We need the cover that closes a servo's gearbox, carries the servo in the machine and guides its output shaft. z is from the servo's underside, x from mid-length, in mm.

- Machine: M4 screws on 52.5×11.9, ledges at z 28.
- Case below: 43.7×22.3, R2; seam z 23.8 (corners, cut 6.1: 23.3); spigot 40.9×19.6, 0.9 high, corners cut 5.2, ringed by a 0.6 seal cord. Four M2 screws on 39.8×18.4 end at z 29.5.
- x -10.65: 6 mm shaft with 6×1 O-ring; bearing 13×3.5 from z 35.85, 570 N at worst, not to be loaded endways; 19.2 gear up to z 31.8. The arm turns above z 42.2.
- x 1.6: pivot seat 5×2.7, thrust face z 35.8, 400 N; 17.5 wheel up to z 35.5.
- x 11.5: bush 4×2, thrust face z 35.8; 3.5 pinion up to z 35.6.

It is hosed down (IP66). Make 3,000 a year.

Mounting ears, bearing seat and pivot seats in one milled piece of 6061-T6 pass the loads to the machine without a joint.

- The bearing slides in a 13.01 seat with 0.15 end room, so tightening the case can't load the balls.
- Above it the O-ring lies in a closed groove, 7.7 across and 1.3 wide, which squeezes it by 15%. The collar ends at z 42, 0.2 under the arm.
- The roof lies at z 35.2 inside, with round recesses to z 36 over the wheel and the pinion. Outside, the crown over the seats rises to z 39.8, the shoulder only to 36.3.
- Seats and bearing bore are cut in one set-up, to hold the gear centres.
- The M2 threads are blind and lie outside the seal's rebate, which is 0.45 deep and squeezes the cord by 25%.
- The ears are 2.5 thick, with 4.5 holes open to the ends.

CAD program (build123d, mm):

```python
"""Top cover."""

from collections import namedtuple
from build123d import *

LENGTH, WIDTH, CORNER_R = 43.7, 22.3, 2
UPPER_SEAM = 23.8
SEAM_STEP = 0.5
STEP_CUT, STEP_PLAY = 6.1, 0.1  # the cover's corner feet stand in steps of the case below
SCREW_X = 19.9
SCREW_Y = 9.2
SCREW_D = 2
SCREW_THREAD_END = 30.2
EDGE_CHAMFER = 0.3
FINE_CHAMFER = 0.2
LEAD_IN = 0.3
TAB_Z, TAB_TOP, TAB_LENGTH = 28, 30.5, 57.7
MOUNT_X, MOUNT_Y, MOUNT_D, MOUNT_SLOT = 52.5, 11.9, 4.5, 2.8
SHOULDER_Z, CROWN_Z, CROWN_R, CROWN_END, CROWN_CORNER_R = 36.3, 39.8, 10.5, 15, 3
LOBE_X, LOBE_R, LOBE_BLEND = 12.2, 6.5, 2
BOSS_D, BOSS_Z, COLLAR_D, COLLAR_Z, SHAFT_HOLE = 14, 41.5, 10.2, 42, 6.2
MARKS, MARK_DEPTH = 4, 0.2  # index ticks for the arm, a quarter turn apart
OUTPUT_X = -10.65
MOUTH_LENGTH, MOUTH_WIDTH, MOUTH_CUT, MOUTH_R = 41, 19.7, 5.2, 4
REBATE_WIDTH = 0.8
REBATE_DEPTH = 0.45
CEILING_Z = 35.2
Gear = namedtuple("Gear", "module teeth shift pressure_angle backlash")
SECOND_PINION, THIRD_WHEEL = Gear(0.3, 9, 0.3, 25, 0), Gear(0.3, 57, -0.3, 25, 0.03)
THIRD_PINION, OUTPUT_GEAR = Gear(0.5, 12, 0.35, 25, 0), Gear(0.5, 37, -0.35, 25, 0.02)
FIRST_PINION_LENGTH = 3.4
THIRD_PINION_LENGTH = 8.2
SEAT_D = 5
SEAT_LENGTH = 2.7
BUSH_D = 4
BUSH_LENGTH = 2
BUSH_PROUD = 0.2
END_PLAY = 0.2
SEAT_SHOULDER, PILOT_DEPTH = 0.25, 0.5  # a reamed seat ends in a shoulder over its pilot hole, on which the bush stops
WELL_Z = 23.8
WHEEL_RECESS_D = 18.2
PINION_RECESS_D = 7
SHAFT_END_PLAY = 0.15
BEARING_D = 13
BEARING_WIDTH = 3.5
BEARING_RELIEF_D = 11.4
BEARING_RELIEF = 0.15
FLOATING_SEAT = BEARING_D + 0.01  # in the top cover: a sliding fit, so that closing the case puts no force through the balls
ORING_GROOVE_D = 7.7
ORING_GROOVE_WIDTH = 1.3
ORING_GROOVE_Z = 40


def centres(a, b):
    return a.module * (a.teeth + b.teeth) / 2


CENTRE_X = OUTPUT_X + centres(OUTPUT_GEAR, THIRD_PINION)
REAR_X = CENTRE_X + centres(THIRD_WHEEL, SECOND_PINION)
FIRST_Z = WELL_Z + BUSH_PROUD
THIRD_Z = FIRST_Z + FIRST_PINION_LENGTH
PINIONS_TOP = THIRD_Z + THIRD_PINION_LENGTH
THRUST_Z = PINIONS_TOP + END_PLAY
RECESS_Z = THRUST_Z + BUSH_PROUD  # ceiling over the gears
UPPER_BEARING_Z = RECESS_Z - SHAFT_END_PLAY  # on the shaft's upper shoulder
SCREWS = [(sx * SCREW_X, sy * SCREW_Y) for sx, sy in ((-1, -1), (1, -1), (1, 1), (-1, 1))]
MOUNTS = [(sx * MOUNT_X / 2, sy * MOUNT_Y / 2) for sx, sy in ((-1, -1), (1, -1), (1, 1), (-1, 1))]
UPPER_SEATS = [(CENTRE_X, SEAT_D, RECESS_Z, THRUST_Z + SEAT_LENGTH), (REAR_X, BUSH_D, RECESS_Z, THRUST_Z + BUSH_LENGTH)]
UP = (Align.CENTER, Align.CENTER, Align.MIN)


def octagon(length, width, cut, radius=0):
    with BuildSketch() as sketch:
        Rectangle(length, width)
        chamfer(sketch.vertices(), cut)
        if radius:
            fillet(sketch.vertices(), radius)
    return sketch.sketch


def case_outline(length=LENGTH):
    with BuildSketch() as sketch:
        RectangleRounded(length, WIDTH, CORNER_R)
    return sketch.sketch


def mouth_outline(grow=0.0):
    """The cover's opening; the spigot of the case below, the rebate and the seal run parallel to it."""
    return octagon(MOUTH_LENGTH + 2 * grow, MOUTH_WIDTH + 2 * grow, MOUTH_CUT + grow * (2 - 2 ** 0.5), MOUTH_R + grow)


def step_outline(play=0.0):
    """What lies between the four corner steps of a seam."""
    return octagon(LENGTH + 2, WIDTH + 2, STEP_CUT + 2 - play)


def tab_outline():
    """The mounting tabs, each hole open to the end."""
    with BuildSketch() as sketch:
        add(case_outline(TAB_LENGTH))
        with Locations(*MOUNTS):
            Circle(MOUNT_D / 2, mode=Mode.SUBTRACT)
        with GridLocations(TAB_LENGTH, MOUNT_Y, 2, 2):
            Rectangle(TAB_LENGTH - MOUNT_X, MOUNT_SLOT, mode=Mode.SUBTRACT)
    return sketch.sketch


def crown_outline():
    with BuildSketch() as sketch:
        with Locations((OUTPUT_X, 0)):
            Rectangle(CROWN_END - OUTPUT_X, 2 * CROWN_R, align=(Align.MIN, Align.CENTER))
            Circle(CROWN_R)
        with Locations((LOBE_X, 0)):
            Circle(LOBE_R)
        fillet(sketch.vertices().filter_by(lambda v: abs(v.X - CROWN_END) < 0.01 and abs(v.Y) > LOBE_R), CROWN_CORNER_R)
        fillet(sketch.vertices().filter_by(lambda v: abs(v.X - CROWN_END) < 0.01 and abs(v.Y) < LOBE_R), LOBE_BLEND)
    return sketch.sketch


def level(part, z):
    return part.faces().filter_by(Plane.XY).filter_by_position(Axis.Z, z - 0.001, z + 0.001)


def rim(part, z, diameter):
    return part.edges().filter_by(GeomType.CIRCLE).filter_by(lambda e: abs(e.radius - diameter / 2) < 0.001 and abs(e.arc_center.Z - z) < 0.001)


def slab(outline, z0, z1):
    with BuildPart() as part:
        extrude(outline.moved(Pos(0, 0, z0)), z1 - z0, dir=(0, 0, 1))
    return part.part


def rod(diameter, z0, z1, places=((0, 0),)):
    with BuildPart() as part:
        with Locations(*[(x, y, z0) for x, y in places]):
            Cylinder(diameter / 2, z1 - z0, align=UP)
    return part.part


def pilot_d(diameter):
    return round(diameter - 2 * SEAT_SHOULDER, 1)


def reamed_seat(x, diameter, mouth, floor):
    """Lead-in, bore and pilot hole of a blind seat, to be cut away."""
    inward, r = 1 if floor > mouth else -1, diameter / 2
    end = floor + inward * PILOT_DEPTH
    with BuildPart() as seat:
        with BuildSketch(Plane.XZ):
            Polygon((0, mouth), (r + LEAD_IN, mouth), (r, mouth + inward * LEAD_IN), (r, floor), (pilot_d(diameter) / 2, floor),
                    (pilot_d(diameter) / 2, end), (0, end), align=None)
        revolve(axis=Axis.Z)
    return Pos(x, 0, 0) * seat.part


foot_z, axis = UPPER_SEAM - SEAM_STEP, [(OUTPUT_X, 0)]
seat_top = UPPER_BEARING_Z + BEARING_WIDTH + SHAFT_END_PLAY
with BuildPart() as tabs:
    add(slab(tab_outline(), TAB_Z, TAB_TOP))
    chamfer(level(tabs, TAB_TOP).edges(), FINE_CHAMFER)
    with Locations((0, 0, TAB_Z)):  # the chamfer stops where the case begins
        Box(LENGTH, WIDTH, TAB_TOP - TAB_Z, align=UP)
with BuildPart() as cover:
    add(slab(case_outline(), foot_z, SHOULDER_Z))
    chamfer(level(cover, SHOULDER_Z).edges(), EDGE_CHAMFER)
    add(slab(crown_outline(), SHOULDER_Z, CROWN_Z))
    chamfer(level(cover, CROWN_Z).edges(), EDGE_CHAMFER)
    add(rod(BOSS_D, CROWN_Z, BOSS_Z, axis))
    chamfer(rim(cover, BOSS_Z, BOSS_D), EDGE_CHAMFER)
    add(rod(COLLAR_D, BOSS_Z, COLLAR_Z, axis))
    chamfer(rim(cover, COLLAR_Z, COLLAR_D), FINE_CHAMFER)
    add(tabs.part)
    add(slab(step_outline(STEP_PLAY), foot_z, UPPER_SEAM), mode=Mode.SUBTRACT)
    add(slab(mouth_outline(REBATE_WIDTH), UPPER_SEAM, UPPER_SEAM + REBATE_DEPTH), mode=Mode.SUBTRACT)
    add(slab(mouth_outline(), UPPER_SEAM, CEILING_Z), mode=Mode.SUBTRACT)
    add(rod(WHEEL_RECESS_D, CEILING_Z, RECESS_Z, [(CENTRE_X, 0)]), mode=Mode.SUBTRACT)
    add(rod(PINION_RECESS_D, CEILING_Z, RECESS_Z, [(REAR_X, 0)]), mode=Mode.SUBTRACT)
    for seat in UPPER_SEATS:
        add(reamed_seat(*seat), mode=Mode.SUBTRACT)
    add(rod(FLOATING_SEAT, CEILING_Z, seat_top, axis), mode=Mode.SUBTRACT)
    add(rod(BEARING_RELIEF_D, seat_top, seat_top + BEARING_RELIEF, axis), mode=Mode.SUBTRACT)
    add(rod(ORING_GROOVE_D, ORING_GROOVE_Z, ORING_GROOVE_Z + ORING_GROOVE_WIDTH, axis), mode=Mode.SUBTRACT)
    add(rod(SHAFT_HOLE, seat_top, COLLAR_Z, axis), mode=Mode.SUBTRACT)
    add(rod(SCREW_D, foot_z, SCREW_THREAD_END, SCREWS), mode=Mode.SUBTRACT)
    with Locations((OUTPUT_X, 0, CEILING_Z)):
        Cone(FLOATING_SEAT / 2 + LEAD_IN, FLOATING_SEAT / 2, LEAD_IN, align=UP, mode=Mode.SUBTRACT)
    for turn in range(0, 180, 360 // MARKS):
        with Locations(Location((OUTPUT_X, 0, COLLAR_Z), (0, 0, turn)) * Rot(45, 0, 0)):
            Box(BOSS_D, MARK_DEPTH * 2 ** 0.5, MARK_DEPTH * 2 ** 0.5, mode=Mode.SUBTRACT)

result = cover.part
```
